- Presses a flat heater, 400 mm long, evenly onto an oven wall. Two lie along each heater, one on each side of its centreline.
- Each is held by two M6 studs, 32.5 mm from the centreline and 112 mm either side of the heater's middle. A disc spring of 12.5 mm and a 10 mm hexagon nut on each stud press with 270 N.
- On the lid, the free strip runs from 22 mm off the centreline, where insulators stand, to 43 mm, where the sheath's hem begins.
- A plate that joins the two braces and holds the insulators must rest on them 12 mm above the lid. Wool starts at 16 mm.
- The studs stand on a wall of stainless 304; the heater's surface reaches 300 °C.
- 15 heaters an oven and 500 ovens a year make 30 × 500 = 15,000.

Two studs have to load 400 mm of heater, so the brace must be stiff between and beyond them. A flat 20 × 1 mm strip has a second moment of only 1.7 mm⁴ and would bow away from the lid. Folded into a channel with legs 12 mm high, the same 1 mm sheet has about 600 mm⁴.

Two springs give 540 N over 400 mm, or 1.35 N/mm. The 88 mm beyond each stud bends it with 1.35 × 88² / 2 = 5,200 N·mm. At the stud hole the section modulus is 67 mm³, so the leg tips see 78 MPa, which 304 bears at 300 °C.

The web is 20 mm wide and lies between insulators and hem with 0.5 mm on each side. Its inside is flat over 16 mm, enough for the 12.5 mm spring. The legs point away from the heater and carry the joining plate at 12 mm. Holes of 7 mm pass the studs. The steel grows as the wall does, so the holes stay in line.

It is laser-cut and folded.

The model, in OpenSCAD:

```openscad
// Heater brace.

$fn = 96;

HEATER_L = 400;
STUD_ALONG = 112;
BRACE_L = HEATER_L;
BRACE_W = 20;
BRACE_H = 12;
BRACE_T = 1;
eps = 0.01;

// A section on y = 0 with its two lower corners rounded.
module trough(width, height, radius) {
    hull() {
        for (s = [-1, 1])
            translate([s * (width / 2 - radius), radius])
                circle(radius);
        translate([-width / 2, radius])
            square([width, height - radius]);
    }
}

// Round holes at points, between two heights.
module bores(diameter, points, span) {
    for (p = points)
        translate([p[0], p[1], span[0] - eps])
            cylinder(d = diameter, h = span[1] - span[0] + 2 * eps);
}

// A folded channel along x, its web on z = 0 and its legs up.
module channel(length, width, height, thickness) {
    rotate([90, 0, 90])
        linear_extrude(length, center = true)
            difference() {
                trough(width, height, 2 * thickness);
                translate([0, thickness])
                    trough(width - 2 * thickness, height - thickness + eps, thickness);
            }
}

difference() {
    channel(BRACE_L, BRACE_W, BRACE_H, BRACE_T);
    bores(7, [for (s = [-1, 1]) [s * STUD_ALONG, 0]], [0, BRACE_T]);
}
```
